A crucible stands in a vacuum furnace with its lip on a flat seat. Design what holds it there. Users change crucibles from the front, in gloves, within five minutes, and leave the heater alone.

Distances run from the seat's face.

- Lip: 41 mm across, 1 mm thick. Its front face is flat outside 34 mm diameter. The 29 mm mouth must stay open.
- Can below the seat: 41.6 mm outside. Four studs, 90° apart, stand on it 4 mm behind the seat. Each is 2 mm in diameter and 1 mm high.
- Round the can: a shield of 43.8 mm bore ends 3 mm behind the seat. A wire hoop fills the gap from 10.5 mm back.
- The lip's thickness varies by a tenth or two.
- Load, held level and cold: 3 N of frozen metal across the axis, centred 95 mm behind the seat.
- 1,200 °C, 1e-10 mbar, vapour of gallium and arsenic.
- It is reused at every change; 40 a year.

Tabs that are bent at every change would crack, so these are folded once and the whole part turns instead. It is a band with eight tabs, laser-cut from 0.4 mm tantalum, folded, rolled and welded. Tantalum stands the heat.

Four slots take the studs. The band is pushed on and turned 14°, and a 5° ramp in each slot draws the tabs onto the lip. The ramp's slope is 0.087, less than the friction, so it holds itself. The studs can travel 2.5 mm past the locked position, which takes up 0.2 mm of difference in the lip.

The tabs are 4.2 mm wide and end on a 33.6 mm circle, clear of the mouth. Held level, the worst tab takes about 3 N × 95 mm / (6 × 19 mm) = 2.5 N. That bends it with 2.5 N × 4 mm / 0.11 mm³ = 91 MPa, about half its yield.

The band stays flat under each tab, so the folds are straight, and is rolled between them. It is 8 mm high and at most 43.5 mm across, which just passes inside the shield.

The part in FreeCAD (millimetres):

```python
"""Retainer. The tabs are folded once, when it is made: a short turn frees it from the can's studs.

z runs toward the front from the band's rear edge, which lies 8 mm behind the seat's face when the band is locked.
"""

from math import cos, pi, radians, sin, tan

import FreeCAD as App
import Part
from FreeCAD import Vector

CRUCIBLE_WALL = 1
CAN_FOIL = 0.2
CAN_BORE = 41.2
CAN_D = CAN_BORE + 2 * CAN_FOIL
TABS, TAB_W, TAB_TIP_R, TAB_BEND_R = 8, 4.2, 16.8, 0.4
BAND_BORE, BAND_H, BAND_T, BAND_ROLL_R = CAN_D + 0.2, 8, 0.4, 15.5  # it stays flat under each tab and is rolled between them
CATCH_D = 2
CATCH_AT = 4
CATCH_ANGLES = range(19, 360, 90)
SLOT_TURN, SLOT_ENTRY, SLOT_OVERRUN, SLOT_RAMP, SLOT_PLAY = 5, 2.4, 3.5, 5, 0.5

ORIGIN, Z = Vector(0, 0, 0), Vector(0, 0, 1)


def bayonet_slot():
    """Corners of a slot, across from the locked stud and up from the band's edge. Its ramp draws the tabs onto the lip and locks itself."""
    near, far, top = SLOT_TURN - SLOT_ENTRY / 2, SLOT_TURN + SLOT_ENTRY / 2, CATCH_AT + CATCH_D / 2 + SLOT_PLAY
    ramp = [(u, CATCH_AT - CATCH_D / 2 - u * tan(radians(SLOT_RAMP))) for u in (-SLOT_OVERRUN, near)]
    return [(far, 0), (far, top), (-SLOT_OVERRUN, top), *ramp, (near, 0)]


def rolled_prism(flat_r, roll_r):
    """Prism as high as the band, with a flat under each tab and rolled corners"""
    corner_r = flat_r / cos(pi / TABS)
    angles = [(2 * i + 1) * pi / TABS for i in range(TABS)]
    points = [Vector(corner_r * cos(a), corner_r * sin(a), 0) for a in angles]
    prism = Part.Face(Part.makePolygon(points + points[:1])).extrude(Vector(0, 0, BAND_H))
    return prism.makeFillet(roll_r, [e for e in prism.Edges if e.BoundBox.ZLength > BAND_H / 2])


r, top = BAND_BORE / 2, BAND_H + CRUCIBLE_WALL
band = rolled_prism(r + BAND_T, BAND_ROLL_R + BAND_T).cut(rolled_prism(r, BAND_ROLL_R))

corners = [Vector(0, u, v) for u, v in bayonet_slot()]
slot = Part.Face(Part.makePolygon(corners + corners[:1])).extrude(Vector(BAND_BORE, 0, 0))
band = band.cut([slot.rotated(ORIGIN, Z, angle) for angle in CATCH_ANGLES])


def fold_point(x, z):
    return Vector(x, -TAB_W / 2, z)


bend_x, bend_z = r - TAB_BEND_R, top - TAB_BEND_R
outer_mid = (TAB_BEND_R + BAND_T) * cos(pi / 4)
inner_mid = TAB_BEND_R * cos(pi / 4)
outer_bend = Part.Arc(fold_point(r + BAND_T, bend_z), fold_point(bend_x + outer_mid, bend_z + outer_mid),
                      fold_point(bend_x, top + BAND_T))
inner_bend = Part.Arc(fold_point(bend_x, top), fold_point(bend_x + inner_mid, bend_z + inner_mid),
                      fold_point(r, bend_z))
tip = Part.makePolygon([fold_point(bend_x, top + BAND_T), fold_point(TAB_TIP_R, top + BAND_T),
                        fold_point(TAB_TIP_R, top), fold_point(bend_x, top)])
foot = Part.makePolygon([fold_point(r, bend_z), fold_point(r, BAND_H),
                         fold_point(r + BAND_T, BAND_H), fold_point(r + BAND_T, bend_z)])
fold = Part.Wire([outer_bend.toShape(), *tip.Edges, inner_bend.toShape(), *foot.Edges])
tab = Part.Face(fold).extrude(Vector(0, TAB_W, 0))
tabs = [tab.rotated(ORIGIN, Z, i * 360 / TABS) for i in range(TABS)]

result = band.fuse(tabs).removeSplitter()
Part.show(result)
```
